Riders of an outdoor wheelchair want to drop in and lift out accessories such as a gun rack or an equipment rest. Each accessory ends in a round upright stem of 25.4 mm, which an 8 mm pull pin crosses 15 mm above its lower end. The holder for that stem stands upright against a flat steel face on the seat frame, and the pin must stop the stem from lifting or turning. Take 5 kg held 0.6 m up, with sideways jolts of three times its weight: 150 N, or 90 N m at the holder. Rain and mud get in. A chair has six of them, so 4,800 are made a year.

A short length of tube does nearly all of this. I take 30 × 2 mm round tube in S235: its 26 mm bore is 0.6 mm wider than the stem, loose enough for dirt and a coat of paint. Open at both ends, the tube lets water and mud fall through. Alone it would let the stem through too whenever the pin is out, and 5 kg could drop on a hand or foot. So a flat steel bar, 6 × 3 mm and 29 mm long, is welded across the lower rim. The stem stands on the bar with the pin holes at one height, and a 10 mm gap on each side still lets water and mud out.

Length decides how far the stem rocks and how hard it presses on the rims. At 72 mm the play allows about half a degree, and 90 N m becomes a pair of forces of roughly 1,250 N. The same moment in the tube's own section of about 1,150 mm³ is 78 MPa.

One 8.2 mm hole goes through both walls, 15 mm above the bar, drilled in a jig so that every accessory fits every socket. The tube is round and the bar's corners stay inside its outline, so the part can be turned before it is welded to the seat frame, to bring the pin in from whichever side has room.

CAD program (OpenSCAD, mm):

```openscad
// Accessory socket.

$fn = 96;

TUBE_WALL = 2;
PIN_HOLE = 8.2;
SOCKET_D = 30;
SOCKET_L = 72;
SOCKET_PIN = 15;
SOCKET_STOP = [29, 6, 3];  // flat bar welded under the lower rim; the stem stands on it

module ring(bore, d, length) {
    linear_extrude(length)
        difference() {
            circle(d = d);
            circle(d = bore);
        }
}

difference() {
    union() {
        ring(SOCKET_D - 2 * TUBE_WALL, SOCKET_D, SOCKET_L);
        translate([-SOCKET_STOP[0] / 2, -SOCKET_STOP[1] / 2, -SOCKET_STOP[2]])
            cube(SOCKET_STOP);
    }
    translate([0, 0, SOCKET_PIN])
        rotate([90, 0, 0])
            cylinder(d = PIN_HOLE, h = 2 * SOCKET_D, center = true);
}
```
